This beam spans a dispenser from front to rear and carries a driven carriage. Datum: lead screw axis; x right, z up, y from the housing's middle. Ends at y -95 and 65.
- Rear: NEMA 14 motor, pilot 22 x 2, held by M3 screws from behind at (-13, -13) and (13, 13).
- Front: the screw's 3 mm journal in a 9 x 4 bearing.
- Rods, 6 h6, at z 23 and -18.5.
- Carriage 28 long, with 108 travel between 2 mm rubber stops. It reaches out to the right above z 26; leads leave it to the left.
- Front support: M3 at x ±10, z -18; it reaches under the beam's end, back to y -86.5 and up to z -27.5. Rear support: M3 at x -5.5 and 6.5, z -22.5.
- Slotted home switch inside the front end at (-11, 13.5), holes 19 apart.
- Cable tie saddles, each on an M3 screw from the left: for the switch's lead at x -7, y -90, z 13.5, for the motor's at x -17.5, y 62.5, z -6.
- At the right end of travel a bracket stands beyond x 13, behind y 63, up to z -18.5.
- Vertical push on the carriage: 20 N, at its needles, x 48.5. The upper rod alone carries it; the lower one only guides sideways. 150 a year.

Rods, screw and motor all have to line up, so I mill both ends and the wall between them from one block of 6061. Bolting two end plates to a rail would need fewer chips, but then the bores depend on the joints.

The inside is 28 + 108 + 2 x 2 = 140 mm long. That leaves a 15 mm front upright, deep enough for the bearing's seat and 8 mm threads, and a 5 mm rear wall for the motor. Top and right side are open for the carriage. A 3.5 mm left wall and a 6 mm floor join the ends, and a long window in the wall lets the leads out.

The rods, not the beam, set the stiffness: 20 N at the middle of 140 mm bends the upper one 20 x 140³ / (48 x 210,000 x 63.6) = 0.09 mm. The push also rolls the carriage: 20 x 48.5 = 970 N mm on rods 41.5 mm apart puts 23 N sideways on each, and bends them 0.10 mm in opposite directions. So the needles move 0.09 + 48.5 x 0.20 / 41.5 = 0.32 mm.

Right of x 11 the underside is cut away up to z -17.5, so it passes the bracket. Holes in the rear wall let a driver reach the switch's screws.

The part in CadQuery (millimetres):

```python
"""Y beam."""

import math
import cadquery as cq

CORNER_R = 3.2  # inside corners that a 6 mm cutter leaves
X_SCREW_Z = 57
FRONT_ROD_Y = -92.5
FRONT_ROD_Z = 56.5
ROD_D = 6
Y_SCREW_Z = 90
BEAM_W, BEAM_FRONT, BEAM_REAR, BEAM_TOP, BEAM_BOTTOM = 35, -95, 65, 31, -36
FRONT_T, REAR_T, SIDE_T, FLANGE_T, FLANGE_RIGHT = 15, 5, 3.5, 6, 11
BAY_WINDOW = (-20, 25)  # window in the beam's side wall, from z to z
BROW_Z, BROW_LEAN = 17, 2  # the top of the front face leans back
CHEEK_T, CHEEK_X, CHEEK_Z = 5, 5, -10  # right of the rods the upright is a thin cheek
FRONT_CHAMFER = 0.4  # on the front faces of beam and carriage
UPPER_ROD, LOWER_ROD = 23, -18.5
ROD_SINK = 3
Y_SWITCH, NOTCH_H = (-11, 13.5), 10.5
DRIVER_WAY = 4.5  # through the rear wall, to the switch's screws
FRONT_SADDLE_Y = -90
REAR_SADDLE_Z = -6
LINK_TOP = 77
LINK_BOSS = 6
LINK_SCREWS = [(-10, -18), (10, -18)]
LEG_SCREWS = [(-5.5, 10.5), (6.5, 10.5)]
CARRIAGE_LEFT = -7
NEMA14 = {"side": 35, "length": 31.5, "square": 26, "thread": 3, "through": [(-13, -13), (13, 13)]}  # screwed on from behind
PILOT_D = 22
BEARING_D = 9
BEARING_W = 4
BEARING_SEAT = BEARING_D + 0.02  # the outer ring is bonded in against its shoulder
SWITCH_HOLES = 19
PITCH = {2: 0.4, 2.5: 0.45, 3: 0.5, 5: 0.5, 8: 1}  # M5 and M8 are fine threads
LEAD_IN = 0.3


def block(x0, x1, y0, y1, z0, z1):
    return cq.Workplane(origin=(x0, y0, z0)).box(x1 - x0, y1 - y0, z1 - z0, centered=False)


def tapped(d, depth):
    """A blind thread, with the tap drill three pitches deeper."""
    r, drill_r = d / 2, (d - PITCH[d]) / 2
    drill_depth = depth + 3 * PITCH[d]
    tip = drill_depth + drill_r * math.tan(math.radians(20))
    return (
        cq.Workplane("XZ")
        .polyline([(0, 0), (r, 0), (r, -depth), (drill_r, -depth), (drill_r, -drill_depth), (0, -tip)])
        .close()
        .revolve(360, (0, 0), (0, 1))
        .val()
    )


Y_SWITCH_SCREWS = [(Y_SWITCH[0], Y_SWITCH[1] + s * SWITCH_HOLES / 2) for s in (-1, 1)]
BEAM_SADDLES = [(CARRIAGE_LEFT, FRONT_SADDLE_Y, Y_SWITCH[1]), (-BEAM_W / 2, BEAM_REAR - REAR_T / 2, REAR_SADDLE_Z)]

half, wall = BEAM_W / 2, SIDE_T - BEAM_W / 2
inside_front, inside_rear = BEAM_FRONT + FRONT_T, BEAM_REAR - REAR_T
link_top, link_ledge = LINK_TOP - Y_SCREW_Z, FRONT_ROD_Z + LINK_BOSS - Y_SCREW_Z

brow = (
    cq.Workplane("YZ")
    .polyline([(BEAM_FRONT, BROW_Z), (BEAM_FRONT + BROW_LEAN, BEAM_TOP), (BEAM_FRONT, BEAM_TOP)])
    .close()
    .extrude(half, both=True)
)
beam = (
    block(-half, half, BEAM_FRONT, BEAM_REAR, BEAM_BOTTOM, BEAM_TOP)
    .edges("|Y and >X and >Z")
    .fillet(half)
    .cut(brow)
)
beam = (
    beam.edges()
    .filter(lambda e: e.Center().y < BEAM_FRONT + CHEEK_T)
    .filter(lambda e: e.Center().x > half / 2 or e.Center().z > BEAM_TOP - 1)
    .chamfer(FRONT_CHAMFER)  # top, shoulder and right side
)

# the carriage runs here
room = (
    block(wall, wall + BEAM_W, inside_front, inside_rear, BEAM_BOTTOM + FLANGE_T, BEAM_TOP)
    .edges("|X and <Z")
    .fillet(5.2)
)
window = block(-half, wall, inside_front, inside_rear, *BAY_WINDOW).edges("|X").fillet(CORNER_R)
step = (
    block(CHEEK_X, CHEEK_X + half, BEAM_FRONT + CHEEK_T, inside_front, CHEEK_Z, BEAM_TOP)
    .edges("|X and <Y and <Z")
    .fillet(CORNER_R)
)
# way for the home switch's leads
leads = (
    block(-half - 5, wall, BEAM_FRONT, inside_front, BEAM_BOTTOM - 5, UPPER_ROD + 1)
    .edges("|Y")
    .fillet(SIDE_T)
    .union(block(-half, CARRIAGE_LEFT, BEAM_FRONT, inside_front, Y_SWITCH[1] - NOTCH_H / 2, Y_SWITCH[1] + NOTCH_H / 2))
)
recess = (
    block(-half, CARRIAGE_LEFT, BEAM_FRONT, BEAM_FRONT + 1, link_top, Y_SWITCH[1])
    .edges("|Y")
    .fillet(2.1)
)
beam = (
    beam.cut(room)
    .cut(window)
    .cut(block(FLANGE_RIGHT, half, inside_front, BEAM_REAR, BEAM_BOTTOM, -NEMA14["side"] / 2))  # clears the X motor's bracket
    .cut(block(-half, half, BEAM_FRONT, FRONT_ROD_Y + LINK_BOSS + 0.5, BEAM_BOTTOM, link_ledge))
    .cut(step)
    .cut(leads)
    .cut(recess)
)

# holes from the front, at (x, z)
rod_hole = ROD_D + 0.02
link_thread = tapped(3, 8)
beam = (
    beam.copyWorkplane(cq.Workplane("XZ", origin=(0, BEAM_FRONT, 0)))
    .pushPoints([(0, UPPER_ROD)])
    .hole(9.4, ROD_SINK)
    .pushPoints([(0, UPPER_ROD, -ROD_SINK), (0, LOWER_ROD, 0)])
    .cskHole(rod_hole, rod_hole + 2 * LEAD_IN, 90, FRONT_T)
    .pushPoints([(0, 0)])
    .cskHole(BEARING_SEAT, BEARING_SEAT + 2 * LEAD_IN, 90, BEARING_W)
    .pushPoints([(0, 0)])
    .hole(BEARING_D - 1.5, FRONT_T)
    .pushPoints(Y_SWITCH_SCREWS)
    .hole(3, FRONT_T)
    .pushPoints(LINK_SCREWS)
    .cutEach(lambda loc: link_thread.moved(loc), True)
)

# holes from the rear, at (z, x)
pilot = PILOT_D + 0.1
beam = (
    beam.copyWorkplane(cq.Workplane("ZX", origin=(0, BEAM_REAR, 0)))
    .pushPoints([(UPPER_ROD, 0), (LOWER_ROD, 0)])
    .cskHole(rod_hole, rod_hole + 2 * LEAD_IN, 90, REAR_T)
    .pushPoints([(0, 0)])
    .cskHole(pilot, pilot + 2 * LEAD_IN, 90, REAR_T)  # NEMA 14 face
    .pushPoints([(z, x) for x, z in NEMA14["through"]])
    .hole(3, REAR_T)
    .pushPoints([(z, x) for x, z in Y_SWITCH_SCREWS])
    .hole(DRIVER_WAY, REAR_T)
    .pushPoints([(X_SCREW_Z + z - Y_SCREW_Z, x) for x, z in LEG_SCREWS])
    .hole(3, REAR_T)
)

# saddle screws from the left, at (z, y, -x)
saddle_thread = tapped(3, 5)
beam = (
    beam.copyWorkplane(cq.Workplane("ZY"))
    .pushPoints([(z, y, -x) for x, y, z in BEAM_SADDLES])
    .cutEach(lambda loc: saddle_thread.moved(loc), True)
)

result = beam
```
